This block carries the driven end of a syringe pump's lead screw and the ends of two guide rods. It is fixed to a 2 mm deck from below, on a rubber gasket squeezed to 0.4 mm. Datum: underside, screw centreline, inner face.

- Screw axis 11 mm up. It pushes outward with 195 N through two flanged bearings, 16 mm outside, 5 mm wide, flange 18 × 1.1 mm, with a 0.5 mm shim between them.
- A 26 mm pulley, 8.5 mm wide, sits on the screw from 9.9 mm behind the inner face. Its belt runs straight down through a deck opening 29 × 14 mm, centred 15 mm behind that face.
- Two 8 mm rods at ±28.5 mm, 11 mm up. They must stop at a fixed depth and be lockable from below, 5 mm behind the inner face.
- The deck ends 28 mm behind the inner face.

The belt must be changeable with the block in place, and spills must stay out of it. 1,000 a year.

Bearings, rods and belt all need true positions in one body, and 1,000 a year does not pay for a casting die. I mill it from 6061 bar, 75 × 28 × 35 mm, and anodise it against the cleaning liquids.

The bearing wall is 8.3 mm: twice 3.9 mm of bearing behind its flange, plus the shim. The thrust lands on the inner flange's ring, 195 N / 53 mm² = 3.7 MPa. Rod seats 10 mm deep are bored from the same side as the bearing seat, so all three axes stay parallel. M3 set screws from below lock the rods.

Behind the wall a 32 × 25 mm chamber holds the pulley. It opens at the end, so the belt goes in there, and a 3 mm deep recess around it takes a flush lid on two M3 screws. The 4.5 mm corners suit a sturdy cutter. Four M4 holes, tapped 10 mm deep, take the deck screws.

The part in FreeCAD (millimetres):

```python
"""Drive block."""

import FreeCAD as App
import Part
from FreeCAD import Vector

AXIS_H, ROD_X, ROD_BORE = 11, 28.5, 8
SLIP = 0.02
DRIVE_W, DRIVE_T, DRIVE_H, BLOCK_R = 75, 28, 35, 3
ROD_SEAT = 10
SET_SCREW_Y = 5
MOUNT_X = 20
DRIVE_MOUNTS = (6, 17)
MOUNT_DEPTH = 10
BEARING_OD = 16
BEARING_W = 5
RIM_T = 1.1
BEARING_SEAT = BEARING_OD + SLIP
SHIM_T = 0.5
WALL_T = 2 * (BEARING_W - RIM_T) + SHIM_T
CHAMBER, CHAMBER_Z, CHAMBER_R = (32, 25), 15.5, 4.5  # for the pulley; it opens at the block's end, over a sill
BELT_HOLE, BELT_HOLE_Y, BELT_HOLE_R = (29, 14), -15, 3.5  # through the block's floor, its gasket and the deck
CAP = (56, 30)
CAP_Z = 16.5
CAP_T = 3
CAP_TAP = 6.5
CAP_SCREWS = [(x, 20) for x in (-21, 21)]
UP = Vector(0, 0, 1)
ALONG_Y = Vector(0, 1, 0)


def rounded_box(size, height, r):
    """A box that stands centred on z = 0, with its upright edges rounded."""
    w, d = size
    box = Part.makeBox(w, d, height, Vector(-w / 2, -d / 2, 0))
    return box.makeFillet(r, [e for e in box.Edges if e.BoundBox.ZLength > height / 2])


def drilled(d, depth, thread, tapped, mouth, way):
    """The room of a blind hole that way from its mouth, with the drill's point and a tapped mouth."""
    drill = Part.makeCylinder(d / 2, depth, mouth, way)
    point = Part.makeCone(d / 2, 0, 0.3 * d, mouth + way * depth, way)
    tap = Part.makeCylinder(thread / 2, tapped, mouth, way)
    return drill.multiFuse([point, tap]).removeSplitter()


def block_holes(way, mounts):
    """Rod seats, set screws and deck screws of an end block that lies that way from its inner face."""
    holes = []
    for x in (-ROD_X, ROD_X):
        holes.append(Part.makeCylinder(ROD_BORE / 2, ROD_SEAT, Vector(x, 0, AXIS_H), ALONG_Y * way))
        holes.append(Part.makeCylinder(3 / 2, AXIS_H, Vector(x, way * SET_SCREW_Y, 0), UP))
    for x in (-MOUNT_X, MOUNT_X):
        for y in mounts:
            holes.append(drilled(3.3, MOUNT_DEPTH + 2, 4, MOUNT_DEPTH, Vector(x, way * y, 0), UP))
    return holes


BELT_HOLE_H = CHAMBER_Z - CHAMBER[1] / 2 + CHAMBER_R

block = Part.makeBox(DRIVE_W, DRIVE_T, DRIVE_H, Vector(-DRIVE_W / 2, -DRIVE_T, 0))
top_sides = [
    e for e in block.Edges
    if e.CenterOfMass.z > DRIVE_H - 0.01 and abs(e.CenterOfMass.x) > DRIVE_W / 2 - 0.01
]
block = block.makeFillet(BLOCK_R, top_sides)

for size, z, depth in ((CAP, CAP_Z, CAP_T), (CHAMBER, CHAMBER_Z, DRIVE_T - WALL_T)):
    room = rounded_box(size, depth, CHAMBER_R)
    room.Placement = App.Placement(Vector(0, -DRIVE_T, z), App.Rotation(Vector(1, 0, 0), -90))
    block = block.cut(room)

for x, z in CAP_SCREWS:
    block = block.cut(drilled(2.5, CAP_TAP + 1.5, 3, CAP_TAP, Vector(x, CAP_T - DRIVE_T, z), ALONG_Y))

belt_hole = rounded_box(BELT_HOLE, BELT_HOLE_H, BELT_HOLE_R)
block = block.cut(belt_hole.translated(Vector(0, BELT_HOLE_Y, 0)))

block = block.cut(Part.makeCylinder(BEARING_SEAT / 2, WALL_T, Vector(0, -WALL_T, AXIS_H), ALONG_Y))

for hole in block_holes(-1, DRIVE_MOUNTS):
    block = block.cut(hole)

result = block.removeSplitter()
Part.show(result)
```
